Under each rotor of a drone, a lower clamp half holds the motor unit on a 40 mm arm tube and, on five of the six arms, carries a spray stem or camera below. Take the tube's axis under the rotor as origin, x outward. The upper half is 54 mm wide, runs from x = -57 to 39 and has M4 threads at x = ±24, 23.2 mm to each side; 5.5 mm screw heads protrude from it at x = -44 and 13, on the same lines. The stem's flange, 44 x 26 mm, sits 42 mm below the axis, centred on x = 16, with screws 16 mm either way. An 8 mm hose drops past, its centre going from x = -75, 34 mm down, to x = -14, 72 mm down. The rotor lifts with up to 177 N, in spray and rain, and 600 caps are needed each year.

One section serves the whole 96 mm length, so I saw it from a 6063-T6 extrusion, about 60 m a year, and machine only what differs. The top edge stops 0.5 mm below the axis, which lets the screws grip the tube before the halves meet.

The ears are 7.5 mm thick under the four M4 heads, which sit in 8 mm seats. The thrust adds only about 44 N to each screw, so grip decides here, not strength. Four 6 mm holes clear the screw heads above.

Below the bore a 26 mm wide box reaches down to the stem's flange. It is hollow, with 2.5 mm sides and a 5 mm floor that takes the M3 threads. The inboard lower corner is milled to a slope, because the square corner would touch the hose. Anodising protects it from the spray.

CAD program (CadQuery, mm):

```python
"""Clamp cap."""

import cadquery as cq

TUBE_D = 40
CLAMP_X = (-57, 39)
MOUNT_W = 54
CLAMP_GAP = 0.5
CLAMP_EAR = -8
CLAMP_SCREWS = [(x, y) for x in (-24, 24) for y in (-23.2, 23.2)]
MOUNT_SCREWS = [(x, y) for x in (-44, 13) for y in (-23.2, 23.2)]
PAD_W, PAD_Z, PAD_ROOT, PAD_SLOPE = 26, -42, -25, (-50, -12)
STEM_X, STEM_SCREWS, PAD_HOLES = 16, 16, [(-8, -30), (22, -30)]


def posts(d, spots, lo, hi):
    return cq.Workplane("XY", origin=(0, 0, lo)).pushPoints(spots).circle(d / 2).extrude(hi - lo)


w = MOUNT_W / 2
length = CLAMP_X[1] - CLAMP_X[0]
side = cq.Workplane("YZ", origin=(CLAMP_X[0], 0, 0))  # sketches in y and z; its normal is +x
front = cq.Workplane("XZ")  # sketches in x and z; its normal is -y

# half of the section: y, z, corner radius
half = [(w, -CLAMP_GAP, 0.6), (w, CLAMP_EAR - 1, 2), (PAD_W / 2, -21, 6), (PAD_W / 2, PAD_Z, 1.5)]
section = [(y, z) for y, z, r in half] + [(-y, z) for y, z, r in reversed(half)]
cap = side.polyline(section).close().extrude(length)
for y, z, r in half:
    cap = (
        cap.edges("|X")
        .filter(lambda e: abs(abs(e.Center().y) - y) < 0.01 and abs(e.Center().z - z) < 0.01)
        .fillet(r)
    )

cap = cap.cut(side.circle(TUBE_D / 2).extrude(length))

pocket_lo, pocket_hi = PAD_Z + 5, -23
pocket = (
    side.center(0, (pocket_lo + pocket_hi) / 2)
    .rect(PAD_W - 5, pocket_hi - pocket_lo)
    .extrude(length)
    .edges("|X")
    .fillet(1.5)
)
cap = cap.cut(pocket)

slope = (
    front.polyline([(CLAMP_X[0], PAD_ROOT), (PAD_SLOPE[0], PAD_ROOT), (PAD_SLOPE[1], PAD_Z), (CLAMP_X[0], PAD_Z)])
    .close()
    .extrude(w, both=True)
)
cap = cap.cut(slope)

cap = (
    cap.cut(posts(4.5, CLAMP_SCREWS, CLAMP_EAR, 0))
    .cut(posts(8, CLAMP_SCREWS, PAD_Z, CLAMP_EAR))
    .cut(posts(6, MOUNT_SCREWS, PAD_Z, 0))
    .cut(posts(3, [(STEM_X + s * STEM_SCREWS, 0) for s in (-1, 1)], PAD_Z, PAD_Z + 6))
    .cut(front.pushPoints(PAD_HOLES).circle(5 / 2).extrude(w, both=True))
)

result = cap
```
